Behind a servo motor's rear bracket, this part carries an encoder's lamp and circuit board and keeps dust off the code disc between them, at up to about 95 °C. From the bracket's rear face, a 27 mm register stands 1.5 mm high, the 40 mm disc turns from 9.3 to 10.3 mm, and the board's near face must lie at 11.5 mm, because its sensor has only 0.3 mm to the disc; three M2.5 screws (30, 150 and 270 degrees) and two 2.5 mm dowels (120 and 300 degrees) pass through on a 51 mm circle. The lamp, with a 5.4 mm rim from 2.6 to 3.6 mm, stands 17.8 mm from the axis at 210 degrees, its leads 2.54 mm apart running outwards and up at 22.3 mm; the part goes on over a 24 mm hub, and 40,000 are needed a year.

Height is what matters: any change between bracket and board goes straight into a 0.3 mm gap. I mould it in PPS-GF40, which holds its size when hot; over 11.5 mm and 75 K it grows by roughly 0.03 mm.

Five posts, 6 mm thick at the foot, stand on the 51 mm circle and carry the board at 11.5 mm. Screws and dowels run through them in holes that narrow to 2.7 mm, so the dowels place the board directly and the holder doesn't disturb it. The holder centres itself on the register with a 27.2 mm opening, which also passes over the hub.

A wall 1.35 mm thick at its rim and 51 mm outside at its foot links the posts and closes the space round the disc, with the posts 2.6 mm clear of it. The lamp sits in a 5.4 mm collar rising to 5 mm, open on the outer side for its leads. All walls draw one way, so a two-plate mould does.

The part in FreeCAD (millimetres):

```python
"""Encoder holder. Dust ring round the disc, with the lamp's seat and five posts for the board: three for screws, two for dowels.
Z = 0 is the bracket's rear face and rearwards is minus, so the board lies at Z = -11.5."""

import FreeCAD as App
import Part
from FreeCAD import Vector
from math import atan2, cos, degrees, radians, sin, sqrt, tan

MOULD_DRAFT = 0.75
REGISTER_D = 27
HOLDER_PCD = 51
HOLDER_ANGLE = 30
DOWEL_ANGLE = 120
HOLDER_H, HOLDER_D, HOLDER_WALL, HOLDER_POST_D = 11.5, 51, 1.5, 6
TRACK_R = 17.8
LAMP_RIM = 5.4
LAMP_PITCH = 2.54
LAMP_LEAD = 0.5
LAMP_ANGLE = 210
LAMP_SEAT_H = 5
LAMP_SEAT_WALL = 1.1
BOARD_HOLE = 2.7
ORIGIN, Z_AXIS = Vector(0, 0, 0), Vector(0, 0, 1)


def polar(r, angle, z=0):
    return Vector(r * cos(radians(angle)), r * sin(radians(angle)), z)


def around(d, count, start):
    return [polar(d / 2, start + k * 360 / count) for k in range(count)]


def half_section(points):
    """A face to revolve about Z, from points (diameter, z)."""
    corners = [Vector(d / 2, 0, z) for d, z in points]
    return Part.Face(Part.makePolygon(corners + corners[:1]))


def seat_outline(inset, z):
    """The lamp seat's slotted ring, slot towards +X, with every side drawn in by inset."""
    outer = LAMP_RIM / 2 + LAMP_SEAT_WALL - inset
    inner = LAMP_RIM / 2 + inset
    slot = (LAMP_PITCH + LAMP_LEAD + 0.3) / 2 + inset
    x_outer = sqrt(outer**2 - slot**2)
    x_inner = sqrt(inner**2 - slot**2)
    a, b = Vector(x_outer, slot, z), Vector(x_outer, -slot, z)
    c, d = Vector(x_inner, -slot, z), Vector(x_inner, slot, z)
    return Part.Wire([
        Part.Arc(a, Vector(-outer, 0, z), b).toShape(),
        Part.LineSegment(b, c).toShape(),
        Part.Arc(c, Vector(-inner, 0, z), d).toShape(),
        Part.LineSegment(d, a).toShape(),
    ])


HOLDER_HOLES = around(HOLDER_PCD, 3, HOLDER_ANGLE)
DOWEL_HOLES = around(HOLDER_PCD, 2, DOWEL_ANGLE)

lean = 2 * HOLDER_H * tan(radians(MOULD_DRAFT))
inner = HOLDER_D - 2 * HOLDER_WALL
holder = half_section([(REGISTER_D + 0.8, 0), (HOLDER_D, 0), (HOLDER_D - lean, -HOLDER_H), (inner, -HOLDER_H), (inner - lean, -HOLDER_WALL - 0.6), (inner - lean - 1.2, -HOLDER_WALL),
                       (REGISTER_D + 0.2, -HOLDER_WALL), (REGISTER_D + 0.2, -0.3)]).revolve(ORIGIN, Z_AXIS, 360)
# The ring's seam lies inside a post and the posts' seams inside the wall, so they split no faces
holder.rotate(ORIGIN, Z_AXIS, HOLDER_ANGLE)

posts, holes = [], []
for place in HOLDER_HOLES + DOWEL_HOLES:
    post = Part.makeCone(HOLDER_POST_D / 2 - lean / 2, HOLDER_POST_D / 2, HOLDER_H, Vector(0, 0, -HOLDER_H))
    post.rotate(ORIGIN, Z_AXIS, degrees(atan2(place.y, place.x)) + 110)
    post.translate(place)
    posts.append(post)
    holes.append(Part.makeCone(BOARD_HOLE / 2, BOARD_HOLE / 2 + lean / 2, HOLDER_H, place - Vector(0, 0, HOLDER_H)))
holder = holder.multiFuse(posts).removeSplitter().cut(holes)

seat_depth = LAMP_SEAT_H - HOLDER_WALL
seat = Part.makeLoft([seat_outline(0, 0), seat_outline(seat_depth * tan(radians(MOULD_DRAFT)), -seat_depth)], True, True)
seat.Placement = App.Placement(polar(TRACK_R, LAMP_ANGLE, -HOLDER_WALL), App.Rotation(Z_AXIS, LAMP_ANGLE))

result = holder.fuse(seat).removeSplitter()
Part.show(result)
```
